- Four leads, each 2 mm thick, leave a stepper motor through a notch in its aluminium cover. This part protects them from the edge, holds them and closes the notch.
- Datum: the cover's outer face, where it meets the stator.
- The notch is a U, open toward the stator. Its round end is 8.5 mm wide and centred 8 mm from the stator; it widens to 9.1 mm at the stator.
- The cover's wall is 2.7 mm thick at the stator and 3.0 mm at 8 mm.
- The stator's flat face closes the open end. The cover slides on toward the stator, over the part.
- Room: 5 mm above the outer face, and 4 mm below it.
- Dry air, up to about 100 °C. 20,000 a year.

The leads set the hole. Four 2 mm leads in a bundle measure 4.8 mm across, so a 4.6 mm hole squeezes them and resists a pull. That calls for rubber, and EPDM stands the heat.

A neck with the notch's own U shape fills it, and the stator shuts it in, so it needs no fastener. The head, 13.5 × 13.5 mm and 2.5 mm high, covers the notch's edges from outside. Its two rear corners are rounded at 6 mm.

Inside, lips 13.5 mm wide reach behind the wall and stop the grommet from being pulled out. They follow the wall's slope and are about 1 mm thick. They end level with the hole's centre, 8 mm from the stator. In the mould, which parts under the head, they are soft enough to strip out of the lower half.

CAD program (FreeCAD, mm):

```python
"""Grommet. z = 0 lies on the cover's outer face, and y = 0 against the stator."""

import math
import FreeCAD as App
import Part
from FreeCAD import Vector

FRAME = 85.85
EDGE_BREAK = 0.3
HALF = FRAME / 2
ROOM_APOTHEM = 40.2
CAST_DRAFT = 2
GROMMET_W = 13.5
GROMMET_H = 2.5
GROMMET_LENGTH = 13.5
GROMMET_CORNER_R = 6
GROMMET_NECK = 8.5
GROMMET_LIP_AT = 39
EXIT_AT = 8  # from the stator
EXIT_D = 4.6  # grips the four leads


def turned(point, degrees):
    """A point turned about the origin; what follows x and y is kept."""
    x, y, *rest = point
    c, s = math.cos(math.radians(degrees)), math.sin(math.radians(degrees))
    return (x * c - y * s, x * s + y * c, *rest)


def neck_sketch(below=0):
    """The U of the lead notch, seen from above: it opens toward the stator, with the casting's draft."""
    r = GROMMET_NECK / 2
    x, y = turned((r, 0), CAST_DRAFT)
    mouth = x + (EXIT_AT + y + below) * math.tan(math.radians(CAST_DRAFT))
    left, right = Vector(-x, EXIT_AT + y, 0), Vector(x, EXIT_AT + y, 0)
    sides = Part.makePolygon([left, Vector(-mouth, -below, 0), Vector(mouth, -below, 0), right])
    arc = Part.Arc(right, Vector(0, EXIT_AT + r, 0), left).toShape()
    return Part.Face(Part.Wire(sides.Edges + [arc]))


neck = neck_sketch()
wall, deep = HALF - ROOM_APOTHEM, HALF - GROMMET_LIP_AT

top = Part.makeBox(GROMMET_W, GROMMET_LENGTH, GROMMET_H, Vector(-GROMMET_W / 2, 0, 0))
corners = [
    e for e in top.Edges
    if abs(e.CenterOfMass.z - GROMMET_H / 2) < 0.01
    and abs(e.CenterOfMass.y - GROMMET_LENGTH) < 0.01
]
grommet = top.makeFillet(GROMMET_CORNER_R, corners)
rim = [e for e in grommet.Edges if e.CenterOfMass.z > GROMMET_H - 0.01]
grommet = grommet.makeChamfer(EDGE_BREAK, rim)

# lips behind the cover's drafted wall
x = -GROMMET_W / 2
lips = Part.Face(Part.makePolygon([
    Vector(x, 0, -deep),
    Vector(x, EXIT_AT, -deep),
    Vector(x, EXIT_AT, -wall - EXIT_AT * math.tan(math.radians(CAST_DRAFT))),
    Vector(x, 0, -wall),
    Vector(x, 0, -deep),
])).extrude(Vector(GROMMET_W, 0, 0))

grommet = grommet.fuse(neck.extrude(Vector(0, 0, -deep))).removeSplitter()
grommet = grommet.fuse(lips).removeSplitter()
lead_exit = Part.makeCylinder(EXIT_D / 2, GROMMET_H + deep + 2, Vector(0, EXIT_AT, -deep - 1))

result = grommet.cut(lead_exit).removeSplitter()
Part.show(result)
```
